- Job: one of two longitudinal members of a spray drone's centre frame. It carries two arms and rests on the spray module.
- Datum: middle of its length and height (y, z), outer face x = 0, inward positive.
- Arm sockets on the outer face: M6 screws at y ±51.3 and ±127.3, z ±51.5; 5 mm dowels at y ±89.3, z ±51.5. Cables enter behind each.
- End plates at y ±151, with screws at x 6 and 67, z ±53.
- Top cover and floor: M4 at x 67, y 0 and ±115.
- At x 45.5: handle screws above at y ±70; 12 mm locating pins below at y ±70, rising 12 mm. Screw heads rise 4 mm from below at y -133, -30 and 110, mirrored on the other side.
- Buckle: M4 on the outer face at y 0, z 4 and -20.
- Load per socket: 540 N upward, 555 mm outboard and 650 mm beyond the dowels in y.
- Wet outside, dry inside. 10,000 a year.

The section is the same from end to end and screws arrive from all sides, so I extrude it in 6063-T6, saw it to 302 mm, mill the windows and drill it in a jig.

It is a channel open to the inside, 72 x 116 mm with 2 mm walls. Thin walls can't hold the sockets. The arm's 540 N x 650 mm = 351 N m turns each socket on dowels 103 mm apart, so 3.4 kN a dowel. The outer corners are therefore solid, about 11 mm square. With 8 mm of dowel in them the pressure is 85 MPa. The same corners take the M6 threads and half of the end screws.

An open channel twists easily, so at each end two screws at opposite corners get reamed 6 mm seats and pass the twist to the end plates. The screws reach 16.5 mm deep, and their threads are cut to 17 mm. At 19 mm the tap drill of the upper outer one would run 1.6 mm into the M6 hole beside it; now its point stops 0.4 mm short.

A closed cell over the lower flange keeps water from the pin and screw-head holes out of the frame. One pin hole is 13 mm and locates; the other is 14 mm and stays free. Two 88 x 66 mm windows let the cables through.

CAD program (CadQuery, mm):

```python
"""Side beam, drawn where it sits in the frame: x runs outward from the frame's middle and the outer face is x = 175, so the brief's x is 175 minus this one."""

import math
import cadquery as cq

SIDES = (1, -1)
ARM_ANGLE = 49.5
ARM_ROOT = (220, 142)
BEAM_OUT, BEAM_IN, BEAM_HALF, BEAM_TOP, BEAM_WALL = 175, 103, 151, 58, 2
PORT_X, PORT_Z = (108, 169), 53
FITTED_PORTS, PLAIN_PORTS = [(PORT_X[0], -PORT_Z), (PORT_X[1], PORT_Z)], [(PORT_X[0], PORT_Z), (PORT_X[1], -PORT_Z)]
DECK_SCREWS = [(PORT_X[0], y) for y in (-115, 0, 115)]
FLANGE_AT = (BEAM_OUT - ARM_ROOT[0]) / math.cos(math.radians(ARM_ANGLE))
FLANGE_Y = ARM_ROOT[1] + FLANGE_AT * math.sin(math.radians(ARM_ANGLE))
FLANGE_SCREWS = (38, 51.5)
BEAM_WINDOW = (88, 66, 14)  # cable way into each socket
RAIL_X, DOCK_Y, DOCK_D = 129.5, 70, 12
HANDLE_SCREW = DOCK_Y
BUCKLE_SCREWS = (4, -20)
MEMBER_Y = -133
HANGER_BOLTS = (-30, 110)
PITCH = 0.8  # M5


def corners(u, v):
    return [(a * u, b * v) for a in SIDES for b in SIDES]


def port_hole(x, z, depth, ream=()):
    """A blind M5 thread in the end at +y. Its tap drill goes three pitches deeper, and has the drill's point."""
    core, floor = (5 - PITCH) / 2, depth + 3 * PITCH
    profile = [(0, 0), *ream, (2.5, -ream[-1][1] if False else (ream[-1][1] if ream else 0)),
               (2.5, -depth), (core, -depth), (core, -floor), (0, -floor - 0.6 * core)]
    return cq.Workplane("XY", origin=(x, BEAM_HALF, z)).polyline(profile).close().revolve(360, (0, 0, 0), (0, 1, 0))


BEAM_FLANGE = [(BEAM_OUT, BEAM_TOP), (BEAM_IN, BEAM_TOP), (BEAM_IN, 47.5), (112, 47.5), (115, BEAM_TOP - BEAM_WALL), (162, BEAM_TOP - BEAM_WALL), (165, 47), (BEAM_OUT - BEAM_WALL, 45)]
BEAM_SECTION = [*BEAM_FLANGE, *((x, -z) for x, z in reversed(BEAM_FLANGE))]
BEAM_SECTION[11:11] = [(RAIL_X + 10, BEAM_WALL - BEAM_TOP), (RAIL_X + 10, -43), (RAIL_X - 10, -43), (RAIL_X - 10, BEAM_WALL - BEAM_TOP)]
DOCK_CELL = [(RAIL_X - 8.5, BEAM_WALL - BEAM_TOP), (RAIL_X + 8.5, BEAM_WALL - BEAM_TOP), (RAIL_X + 8.5, -44.5), (RAIL_X - 8.5, -44.5)]  # shuts the holes in the underside off from the inside

beam = cq.Workplane("XZ").polyline(BEAM_SECTION).close().extrude(BEAM_HALF, both=True)
beam = beam.cut(cq.Workplane("XZ").polyline(DOCK_CELL).close().extrude(BEAM_HALF, both=True))

wide, high, r = BEAM_WINDOW
windows = (
    cq.Workplane("YZ", origin=(BEAM_OUT - 3, 0, 0))
    .pushPoints([(s * FLANGE_Y, 0) for s in SIDES])
    .rect(wide, high)
    .extrude(3)
    .edges("|X")
    .fillet(r)
)
beam = beam.cut(windows)

# outer face, in (y, z)
beam = (
    beam.copyWorkplane(cq.Workplane("YZ", origin=(BEAM_OUT, 0, 0)))
    .pushPoints([(s * FLANGE_Y + y, z) for s in SIDES for y, z in corners(*FLANGE_SCREWS)])
    .hole(6, 13)
    .pushPoints(corners(FLANGE_Y, FLANGE_SCREWS[1]))
    .hole(4.97, 14)
    .pushPoints([(0, z) for z in BUCKLE_SCREWS])
    .hole(4.5, 3)
)

# ends
ports = [port_hole(x, z, 14) for x, z in PLAIN_PORTS]
ports += [port_hole(x, z, 17, ream=((3, 0), (3, -7.7))) for x, z in FITTED_PORTS]  # at 19 the upper outer one's tap drill would run into an M6 hole
for port in ports:
    beam = beam.cut(port).cut(port.mirror("XZ"))

# top, in (x, y)
beam = (
    beam.copyWorkplane(cq.Workplane("XY", origin=(0, 0, BEAM_TOP)))
    .pushPoints(DECK_SCREWS)
    .hole(4, 11)
    .pushPoints([(RAIL_X, s * HANDLE_SCREW) for s in SIDES])
    .hole(4.5, 3)
)

# underside, in (y, x)
beam = (
    beam.copyWorkplane(cq.Workplane("YX", origin=(0, 0, -BEAM_TOP)))
    .pushPoints([(y, x) for x, y in DECK_SCREWS])
    .hole(4, 11)
    # of the four pins under the frame's two beams, two opposite ones locate it and the other two stand free
    .pushPoints([(DOCK_Y, RAIL_X)])
    .hole(DOCK_D + 1, 3)
    .pushPoints([(-DOCK_Y, RAIL_X)])
    .hole(DOCK_D + 2, 3)
    .pushPoints([(s * y, RAIL_X) for s in SIDES for y in (MEMBER_Y, *HANGER_BOLTS)])
    .hole(14, 3)
)

result = beam
```
